On a folding conveyor flap, a 15 mm thick chain guide has to stand with its middle 30 mm from the face of an 8 mm side plate. Two M12 bolts per guide, 105 mm apart, come through 13.5 mm holes in the plate and screw into the guide. This part keeps the distance at each bolt. A chain may press on the guide with 4.9 kN, square to the bolts, shared by two of these parts. The teeth of a turning sprocket pass 33 mm from the axis of the nearer bolt. The flap works in a damp hall, and 240 are used a year.

The length follows from the guide: 30 − 15/2 = 22.5 mm. What remains to choose is the seat, because the chain's load acts 30 mm out from the plate and tries to tilt each spacer by 4.9 / 2 × 30 = 74 N·m.

I saw it from 30 mm bright S235 bar and drill it 13.5 mm for the bolt. With 30 kN of bolt tension this ring starts to gape only at 30 × (30² + 13.5²) / (8 × 30) = 135 N·m, so the guide stays put. The clamping pressure is 30,000 / 564 = 53 MPa.

A radius of 15 mm leaves 18 mm to the sprocket's teeth. The faces are plain and both ends alike, so it cannot be fitted wrongly. Zinc plating keeps rust away.

The part in FreeCAD (millimetres):

```python
"""Guide spacer."""

import FreeCAD as App
import Part
from FreeCAD import Vector

Z = Vector(0, 0, 1)
CLEAR = {4: 4.5, 5: 5.5, 6: 6.6, 8: 9, 10: 11, 12: 13.5, 16: 17.5}  # ISO 273 clearance holes
CHAIN_GAP = 30
GUIDE_T = 15
GUIDE_SPACER_D = 30
GUIDE_GAP = CHAIN_GAP - GUIDE_T / 2

spacer = Part.makeCylinder(GUIDE_SPACER_D / 2, GUIDE_GAP, Vector(0, 0, 0), Z)
spacer = spacer.cut(Part.makeCylinder(CLEAR[12] / 2, GUIDE_GAP, Vector(0, 0, 0), Z))

result = spacer
Part.show(result)
```
